Needed: 200 a year of the piece that connects a robot's shin to its ankle joint. Datum: centre of the ankle, X along the pitch axis, Z up.

- Shin: a bar 26 mm thick in x and 24 mm deep in y. It ends in a tongue 13 mm thick at z 47.5, with shoulders at z 54. Two 5.1 mm holes cross it along X at z 64 and 79.
- Ankle cross: 21.7 mm wide with its washers, on an 8 mm pin 45 mm long. The pin runs in two drawn-cup needle bearings, 12 mm outside and 10 wide.
- The cross and the foot's ears (20 mm wide) swing 39 degrees each way; the ears sweep a radius of 30.2 mm.
- Load: 3.6 kN upward, from 100 kg on one foot plus the pull of two rods.
- Room: 35 mm from Z to each side, front and back.
- Indoors, with a shock at every step.

The fork has two slots back to back: one straddles the shin, the other the ankle cross. It is milled from 7075-T6 in a block 45 x 24 x 98 mm and anodised black.

The shin's tongue stands on the floor of the upper slot. It presses there on 13 x 24 mm, so 3.6 kN makes only about 12 MPa and the two M5 cross screws don't carry the weight. They pass a clear hole in one cheek and thread into the other, so no nuts are needed.

The lower slot is 22 mm wide, which leaves the cross 0.15 mm of play on each side. It ends at z 39, nearly 9 mm beyond the sweep of the foot's ears.

Each ear is 11.5 mm thick: 10 for the needle bearing and 1.5 for an inner lip that stops it. The seats are 11.97 mm, for a press fit. They are masked before anodising: a film 0.01 mm thick would narrow them by up to 0.01 mm, and their whole tolerance is 0.011.

The model, in FreeCAD:

```python
"""Ankle fork. Straddles the end of the spar, which stands on the floor of its slot, and carries the pitch bearings."""

import FreeCAD as App
import Part
from FreeCAD import Vector

CLEAR = {2: 2.4, 2.5: 2.9, 3: 3.4, 4: 4.5, 5: 5.5, 6: 6.6}
PLAY = 0.06
LEAD_IN = 0.5
CORNER = 6.5  # inside radius left by a 12 mm cutter
ANKLE_PIN = 8
ANKLE_EAR = 11.5
CROSS_X = 11
NEEDLES = 10
NEEDLE_SEAT = 11.97  # 12 R6, the seat of a drawn cup HK0810 in light metal


def both_sides(corners):
    return [*corners, *[(-x, z) for x, z in corners[::-1]]]


def opening(corners, end):
    """A cutter through the fork along y, with corners (x, z) on both sides, rounded at the height of its closed end."""
    points = [Vector(x, -20, z) for x, z in both_sides(corners)]
    prism = Part.Face(Part.makePolygon(points + points[:1])).extrude(Vector(0, 40, 0))
    edges = [e for e in prism.Edges if e.Length > 39 and abs(e.CenterOfMass.z - end) < 0.001]
    return prism.makeFillet(CORNER, edges)


def holes(points, d, x0, x1):
    """Cutters along x from x0 to x1 at points (y, z)."""
    return [Part.makeCylinder(d / 2, x1 - x0, Vector(x0, y, z), Vector(1, 0, 0)) for y, z in points]


def lead_in(d, x, inward):
    """The chamfer at the mouth of a bore on the x axis."""
    return Part.makeCone(d / 2 + LEAD_IN, d / 2, LEAD_IN, Vector(x, 0, 0), Vector(inward, 0, 0))


SHANK_HALF = 13
FORK_SEAT, FORK_HALF, FORK_SCREWS = 54, CROSS_X + ANKLE_EAR, [(0, 64), (0, 79)]  # up from the ankle


def needle_seats(inner):
    """In both ears: a seat with a lead-in outside, and a lip inside that stops the bearing."""
    far = inner + ANKLE_EAR
    cutters = holes([(0, 0)], ANKLE_PIN + 1, -far, far)
    for s in (1, -1):
        cutters += holes([(0, 0)], NEEDLE_SEAT, *sorted((s * (far - NEEDLES), s * far)))
        cutters.append(lead_in(NEEDLE_SEAT, s * far, -s))
    return cutters


slot = SHANK_HALF + PLAY / 2

round_end = Part.Arc(Vector(-FORK_HALF, -12, 0), Vector(-FORK_HALF, 0, -12), Vector(-FORK_HALF, 12, 0)).toShape()
sides = Part.makePolygon([Vector(-FORK_HALF, y, z) for y, z in [(12, 0), (12, 86), (-12, 86), (-12, 0)]])
fork = Part.Face(Part.Wire([round_end, *sides.Edges])).extrude(Vector(2 * FORK_HALF, 0, 0))

cutters = [
    opening([(CROSS_X + 2, -13), (CROSS_X, -11), (CROSS_X, 39)], 39),
    opening([(slot, FORK_SEAT - CORNER), (slot, 85), (slot + 2, 87)], FORK_SEAT - CORNER),
]
cutters += needle_seats(CROSS_X)
cutters += holes(FORK_SCREWS, CLEAR[5], 0, FORK_HALF)
cutters += holes(FORK_SCREWS, 5, -FORK_HALF, 0)
for cutter in cutters:
    fork = fork.cut(cutter)

result = fork.removeSplitter()
Part.show(result)
```
